A standing figure's left lower leg needs a cover over its back, which comes off for access to the leg; five are needed a year. Measured from the sole under the leg's axis (x outward, y back, z up), the leg is a 40 mm square steel tube with 5 mm walls and M3 threads in its rear face at y = 20, z = 150 and 380; the front cover ends at y = -7, the foot's cover at z = 88, a knee disc begins at z = 445, and 9.5 mm posts leave the tube's sides at y = 0, z = 322 and 356, for side covers that leave 40 mm free inboard and 48 mm outboard. It should look like a calf muscle and take knocks from visitors' shoes, indoors.

Five a year of a double-curved shape would not pay for a mould, so the shell is printed in PA12 powder and painted. The wall is 2.5 mm and bulges to 64 mm behind the axis at z = 350, like a calf.

It starts at y = 7, which leaves about 2 mm beside the side covers' posts. It runs from z = 101, 13 mm above the foot's cover, to z = 436, 9 mm below the knee disc. The top edge slopes down to 424 towards the back.

Two hollow posts of 9.5 mm reach from the shell to the tube's threads. Each has a 3 mm floor with a 3.4 mm hole, and a 6.4 mm bore that lets an M3 button head and its key in from behind. An M3 x 8 screw then has 5 mm of thread, the whole tube wall. Two screws free the shell, and its open front lets the powder out.

The part in CadQuery (millimetres):

```python
"""Left calf shell."""

import math
import cadquery as cq

WALL = 2.5  # printed plates
CLEAR = 3.4  # M3


def between(rows, z):
    """The row at z, on curves that pass through the given rows and never overshoot them."""
    k = max(0, min(len(rows) - 2, sum(row[0] <= z for row in rows) - 1))
    step = rows[k + 1][0] - rows[k][0]
    t = (z - rows[k][0]) / step

    def slope(j, i):
        rates = [(rows[m + 1][i] - rows[m][i]) / (rows[m + 1][0] - rows[m][0]) for m in (j - 1, j) if 0 <= m < len(rows) - 1]
        p, q = rates[0], rates[-1]
        return 2 * p * q / (p + q) if p * q > 0 else 0

    return [(1 + 2 * t) * (1 - t) ** 2 * rows[k][i] + t * (1 - t) ** 2 * step * slope(k, i) + t * t * (3 - 2 * t) * rows[k + 1][i] + t * t * (t - 1) * step * slope(k + 1, i)
            for i in range(1, len(rows[0]))]


def limits(rows, z, inset):
    """The row at z, drawn in all round."""
    *sides, n = between(rows, z)
    below, above = between(rows, z - 0.5), between(rows, z + 0.5)
    return *[v + way * inset * min(math.hypot(1, b - a), 3) for v, way, a, b in zip(sides, (1, -1, 1, -1), below, above)], n


def section(rows, z, inset=0, count=20):
    """The outline at z through rows (z, x0, x1, y0, y1, n); n is 2 for an ellipse and 4 for a full section."""
    x0, x1, y0, y1, n = limits(rows, z, inset)
    points = []
    for k in range(count):
        t = 2 * math.pi * k / count
        u, v = math.sin(t), math.cos(t)
        r = (abs(u) ** n + abs(v) ** n) ** (-1 / n)
        points.append(cq.Vector((x0 + x1) / 2 + (x1 - x0) / 2 * r * u, (y0 + y1) / 2 + (y1 - y0) / 2 * r * v, z))
    return cq.Wire.assembleEdges([cq.Edge.makeSpline(points, periodic=True, parameters=list(range(count + 1)))])


def body(rows, inset=0, steps=12):
    """A smooth solid through rows. With an inset it is the room inside, which runs out at both ends."""
    low, high = rows[0][0] - 0.2 * inset, rows[-1][0] + 0.2 * inset
    sections = [section(rows, low + (high - low) * k / steps, inset) for k in range(steps + 1)]
    return cq.Workplane(obj=cq.Solid.makeLoft(sections))


POST_D, POST_BORE, POST_FLOOR, POST_REACH = 9.5, 6.4, 3, 130
TUBE = 40

CALF_POSTS = [(0, 150), (0, 380)]
CALF = ((100, -29, 30, -36, 36, 3.2), (180, -32, 37, -42, 42, 3), (260, -36, 42, -54, 54, 2.6), (350, -38, 45, -64, 64, 2.5), (440, -39, 43, -46, 46, 2.8))


def post_rods(d, start, end):
    """Cylinders along the posts, measured outwards from the face of the tube."""
    return (
        cq.Workplane("XZ", origin=(0, TUBE / 2 + start, 0))
        .pushPoints(CALF_POSTS)
        .circle(d / 2)
        .extrude(start - end)
    )


def make_left_calf_shell():
    """A printed plate: the wall between two bodies inside a trim, on hollow posts for M3 button screws."""
    trim = (
        cq.Workplane("YZ", origin=(-60, 0, 0))
        .polyline([(7, 101), (80, 101), (80, 424), (26, 424), (7, 436)])
        .close()
        .extrude(120)
        .edges("|X")
        .edges(cq.selectors.NearestToPointSelector((0, 26, 424)))
        .fillet(12)
    )
    room = body(CALF, WALL).cut(post_rods(POST_D, 0, POST_REACH))
    return (
        body(CALF)
        .intersect(trim)
        .cut(room)
        .cut(post_rods(CLEAR, -1, POST_FLOOR))
        .cut(post_rods(POST_BORE, POST_FLOOR, POST_REACH))
    )


result = make_left_calf_shell()
```
